Two harnesses meet in a robot's elbow, and both need an anchor: a 7.8 mm one that arrives from the arm, and a 5.7 mm one that goes on forward along the forearm's roll axis and is twisted 180° each way. The anchor mounts on the rear face of a motor plate, on two M3 threads 16 mm apart and 20.5 mm below the roll axis; the motor behind that plate has its top 27.5 mm below the axis, and a cap closes the space about 95 mm behind the plate. Four plug pairs must also be tied down near the rear, within reach once the cap is off. Allow a 20 N tug on the rear tie; 600 a year.

One bent angle serves both harnesses. Its short leg is screwed to the motor plate, and its long tongue runs 72 mm rearward, 2 mm below the roll axis. The onward harness, tied on top, so lies within 1.5 mm of that axis. The arm's harness is tied underneath, in the 23.5 mm between tongue and motor.

The blank is laser-cut from 2 mm S355 and bent once. Edge notches 33 mm from the plate hold the lower tie. Two slots at 65 mm take the upper one, which leaves the tongue's edges free for the plugs.

The tongue narrows from 26 to 20 mm, so that plugs fit along both sides. A 20 N tug at the slots gives about 20 × 64/12.8 = 100 MPa in the short leg, at its screw holes, and moves the end by about 1 mm.

The part in CadQuery (millimetres):

```python
"""Cable guard, drawn upside down: X runs rearward from the motor plate's rear face, Z down from the tongue's top face."""

import math
import cadquery as cq

OFFSET = 30                 # J3 to the J4 axis
CLEAR = {3: 3.4, 4: 4.5, 5: 5.5, 8: 9}
SHEET = 2
J4_SPAN = 47.5
TIE_NOTCH = 2
POST_W = 26
GUARD_TOP, GUARD_TIE, GUARD_SCREWS = 28, 33, [(27, -8), (27, 8)]    # the arm's harness is tied underneath; the screws count from the J4 motor's axis
TONGUE_W = 20
ROLL_TIE = 65


def flipped(points):
    return [(x, -y) for x, y in points]


def tie_notches(places, width):
    """Notches in both edges of a strip along X, which keep a cable tie in its place."""
    return (
        cq.Workplane("XY")
        .pushPoints([(x, side * (width / 2 - TIE_NOTCH + 3)) for x in places for side in (-1, 1)])
        .rect(5, 6)
        .extrude(SHEET)
        .edges("|Z")
        .fillet(1)
    )


def angle(foot, upright, width=POST_W):
    """Two flat legs and the bend between them. Each leg's x counts from the outer corner; the foot lies along X, the upright along Z."""
    outer = 2 * SHEET * (1 - math.sqrt(0.5))
    inner = 2 * SHEET - SHEET * math.sqrt(0.5)
    bend = (
        cq.Workplane("XZ")
        .moveTo(2 * SHEET, 0)
        .threePointArc((outer, outer), (0, 2 * SHEET))
        .lineTo(SHEET, 2 * SHEET)
        .threePointArc((inner, inner), (2 * SHEET, SHEET))
        .close()
        .extrude(width / 2, both=True)
    )
    return foot.union(bend).union(upright)


def tongue(shoulder, ties, end, width=POST_W):
    """A leg that narrows to a strip for cable ties; end: the last corners of one side."""
    half = [(2 * SHEET, width / 2), (shoulder, width / 2), (shoulder + 7, end[0][1]), *end]
    return (
        cq.Workplane("XY")
        .polyline(flipped(half) + half[::-1])
        .close()
        .extrude(SHEET)
        .edges("|Z and >X")
        .fillet(2)
        .cut(tie_notches(ties, 2 * end[0][1]))
    )


def screwed_leg(length, holes, width=POST_W, corner=2):
    return (
        cq.Workplane("YZ")
        .center(0, length / 2 + SHEET)
        .rect(width, length - 2 * SHEET)
        .extrude(SHEET)
        .edges("|X and >Z")
        .fillet(corner)
        .cut(
            cq.Workplane("YZ")
            .pushPoints([(y, x) for x, y in holes])
            .circle(CLEAR[3] / 2)
            .extrude(SHEET)
        )
    )


def cable_guard_legs():
    """The upright is screwed to the J4 motor's plate; the tongue carries both harnesses and their plugs."""
    holes = [(GUARD_TOP - OFFSET + J4_SPAN - x, y) for x, y in GUARD_SCREWS]
    slots = (                                                                   # slots for a tie
        cq.Workplane("XY")
        .pushPoints([(ROLL_TIE, -5.5), (ROLL_TIE, 5.5)])
        .slot2D(6, 2.5)
        .extrude(SHEET)
    )
    leg = tongue(12, [GUARD_TIE], [(ROLL_TIE + 7, TONGUE_W / 2)]).cut(slots)
    return leg, screwed_leg(holes[0][0] + 5, holes)


result = angle(*cable_guard_legs())
```
